Middle section of a small servo motor's case; it holds the stator, with a controller board above. Sizes in mm from the shaft's axis and the front face, seen from behind.

- Length 50.5. Neighbours at both ends are 42 wide, from 21 below the axis to 37.5 above, corners R6.
- Stator: 35.9 across, 30.1 long, bonded in from the front, rear end at 38.1; sheds 13 W. A 2.8 wide tab behind it reaches 18.6 below the axis and sets its angle.
- Spigots: front 35.96 × 1.5, rear 35.36 × 3.
- Four M3 screws pass through on a 31 square. A 2 mm dowel at each end, at (16.4, −11.5).
- Rear cover's M2.5 screws enter 4 deep at (±17.2, 33.4) and (±9, −17.7).
- Board 37.2 wide, slid in from the rear. Two lengthwise D-subs at 22.2, 8.4 either side, shells up to 26.05 × 9.15, wide sides to the right; posts 33.3 apart; flange faces finish 33.5 up. Board underside to shell top: 11.8.
- Light pipe, 2.96 stem, at 47.5, 7 to the left.
- 1,500 a year.

Bore, board bay, keyway and M3 holes all run straight through, so the body is a 6063-T6 extrusion, sawn, bored, milled and anodised. Aluminium also carries the stator's 13 W to the walls.

The bore is 36 for the first 38.1 mm and 35.4 behind. The 0.3 mm step stops the stator. A keyway 3.2 wide takes the tab.

The board has to slide in under the roof with its connectors on. Ledges 21.2 above the axis leave 12.3 mm below the roof at 33.5, so the 11.8 mm assembly passes with 0.5 to spare and is then lifted into its windows. The bay's floor at 19.1 leaves 1.1 mm over the bore, the thinnest long wall.

The roof is 4 mm thick. A well 41 × 34 thins it to 1.5 around the connectors, so that their shells stand far enough out for the plugs. The windows are chamfered 0.3 from below to lead the shells in. Four shallow grooves run along each side.

The model, in build123d:

```python
"""Body. Its front face is z = 0, and y points up.

Names that end in _X are stations behind the motor's mounting face, which lies FLANGE_L in front of z = 0, on the far side of the front flange.
In names that end in _Y, and in the roof's sketches with their D outlines, y runs across instead, to the right seen from behind.
"""

import math
from build123d import *

WIDTH, HEIGHT, CORNER = 42, 58.5, 6
HALF = WIDTH / 2  # also the height of the shaft
TOP = HEIGHT - HALF
FLANGE_L = 14.5
BODY_L = 50.5
GROOVE_W, GROOVE_DEEP, GROOVE_V = 2.3, 0.8, (-12.5, -8.2, 8.2, 12.5)  # the same on the far side
WALL = 2
LEAD_IN = 0.3
INSIDE = HALF - WALL
BOLT_SQUARE = 31
BOLTS = [(a * BOLT_SQUARE / 2, b * BOLT_SQUARE / 2) for a, b in ((1, 1), (-1, 1), (-1, -1), (1, -1))]
M2_5 = 2.5
M3 = 3
CLEAR = {M2_5: 3, M3: 3.4}
COVER_THREAD = 5.5
UPPER_PORT, LOWER_PORT, PORT_R, PORT_BLEND = (17.2, 33.4), (9, -17.7), 2.85, 0.4  # bosses of the cover screws
PORTS = [(side * u, v) for u, v in (UPPER_PORT, LOWER_PORT) for side in (-1, 1)]
DOWEL_D = 2
DOWEL_IN = 3.5
DOWEL_AT = (16.4, -11.5)
STATOR_D = 36
STACK_X = 22.5
SHEET_T = 0.35
SHEETS = 86
STACK_L = SHEET_T * SHEETS  # stacked to this height within one sheet, whatever the count; 2 is free between insulator and flange
STACK_END = STACK_X + STACK_L
RAW_BORE, REAR_BORE, BAY_FLOOR, BAY_ROOF, BAY_BOSS_U = 34.6, 35.4, 19.1, 33.5, 15
LEDGE_U, LEDGE_V = 17.4, 21.2  # the controller board slides in on these ledges until the flange stops it under the windows
KEYWAY_W = 3.2
KEYWAY_V = -19
DSUB_X = 36.7
POST_PITCH = 33.3
DSUB_Y = 8.4  # each D-sub's distance from the middle; stock hoods up to 16.5 thick go on side by side
D_ANGLE = 10
POST_HOLE = 3.1
PANEL_T, WELL, WELL_R, WINDOW, WINDOW_R = 1.5, (41, 34), 3.2, (27, 10.2), 2.8  # well that thins the roof for the plugs
PANEL_V = BAY_ROOF + PANEL_T
POSTS = [(-POST_PITCH / 2, 0), (POST_PITCH / 2, 0)]
LENS_X = 62
LENS_Y = -7
LENS_STEM_D = 3
UP = (Align.CENTER, Align.CENTER, Align.MIN)


def rounded_outline(corners):
    """A face through corners (u, v, radius)."""
    with BuildSketch() as outline:
        with BuildLine():
            Polyline([c[:2] for c in corners], close=True)
        make_face()
        for u, v, radius in corners:
            if radius:
                fillet(outline.vertices().sort_by_distance((u, v, 0))[0], radius)
    return outline.sketch


def mirrored(half):
    """The corners of a symmetric outline, anticlockwise, from those of its +u half."""
    return half + [(-u, v, r) for u, v, r in half[::-1] if u]


def case_corners(top=TOP):
    return mirrored([(HALF, -HALF, CORNER), (HALF, top, CORNER)])


def roof_corners(roof, u):
    """The upper +u corner of a room, round the boss of a cover screw, which reaches in to u."""
    v = UPPER_PORT[1] - PORT_R
    return [(INSIDE, v, PORT_BLEND), (u, v, PORT_R - PORT_BLEND), (u, roof, PORT_BLEND)]


def bay_corners():
    ledge = [(LEDGE_U, BAY_FLOOR, PORT_BLEND), (LEDGE_U, LEDGE_V, PORT_BLEND), (INSIDE, LEDGE_V, PORT_BLEND)]
    return mirrored(ledge + roof_corners(BAY_ROOF, BAY_BOSS_U))


def keyway_corners():
    return mirrored([(KEYWAY_W / 2, KEYWAY_V, PORT_BLEND), (KEYWAY_W / 2, 0, 0)])


def d_corners(size, radius):
    """The D of a D-sub, its wide side toward +y."""
    (length, width), lean = size, math.radians(D_ANGLE)
    wide = length / 2 - radius + radius / math.tan(math.pi / 4 - lean / 2)
    return mirrored([(wide - width * math.tan(lean), -width / 2, radius), (wide, width / 2, radius)])


def body_section():
    """The extrusion: motor bore with its keyway, bay, grooves and the holes of the tie screws."""
    with BuildSketch() as section:
        add(rounded_outline(case_corners()))
        add(rounded_outline(bay_corners()), mode=Mode.SUBTRACT)
        Circle(RAW_BORE / 2, mode=Mode.SUBTRACT)
        add(rounded_outline(keyway_corners()), mode=Mode.SUBTRACT)
        with Locations(*[(side * HALF, v) for side in (-1, 1) for v in GROOVE_V]):
            Rectangle(2 * GROOVE_DEEP, GROOVE_W, mode=Mode.SUBTRACT)
        with Locations(*BOLTS):
            Circle(CLEAR[M3] / 2, mode=Mode.SUBTRACT)
    return section.sketch


roof = Plane(origin=(0, TOP, DSUB_X - FLANGE_L), x_dir=(0, 0, 1), z_dir=(0, 1, 0))
with BuildPart() as body:
    extrude(body_section(), amount=BODY_L)
    Cylinder(REAR_BORE / 2, BODY_L, align=UP, mode=Mode.SUBTRACT)
    Cylinder(STATOR_D / 2, STACK_END - FLANGE_L, align=UP, mode=Mode.SUBTRACT)  # its shoulder stops the stator
    for z, diameter, way in ((0, STATOR_D, 0), (BODY_L, REAR_BORE, 180)):
        with Locations(Pos(0, 0, z) * Rot(way, 0, 0)):
            Cone(diameter / 2 + LEAD_IN, diameter / 2 - LEAD_IN, 2 * LEAD_IN, align=UP, mode=Mode.SUBTRACT)  # lead-in
    with Locations(*[(u, v, BODY_L) for u, v in PORTS]):
        Hole(M2_5 / 2, COVER_THREAD)
    with Locations((*DOWEL_AT, 0), (*DOWEL_AT, BODY_L)):
        Hole(DOWEL_D / 2, DOWEL_IN)
    with BuildSketch(roof):
        RectangleRounded(*WELL, WELL_R)
    extrude(amount=PANEL_V - TOP, mode=Mode.SUBTRACT)
    with BuildSketch(roof):
        with Locations((0, -DSUB_Y), (0, DSUB_Y)):
            add(rounded_outline(d_corners(WINDOW, WINDOW_R)))
            with Locations(*POSTS):
                Circle(POST_HOLE / 2)
        with Locations((LENS_X - DSUB_X, LENS_Y)):
            Circle(LENS_STEM_D / 2)
    extrude(amount=BAY_ROOF - TOP, mode=Mode.SUBTRACT)
    ceiling = body.faces().filter_by(Plane.XZ).sort_by_distance((0, BAY_ROOF, BODY_L / 2))[0]
    chamfer([edge for window in ceiling.inner_wires().sort_by(SortBy.LENGTH)[-2:] for edge in window.edges()], LEAD_IN)  # the shells enter from below

result = body.part
```
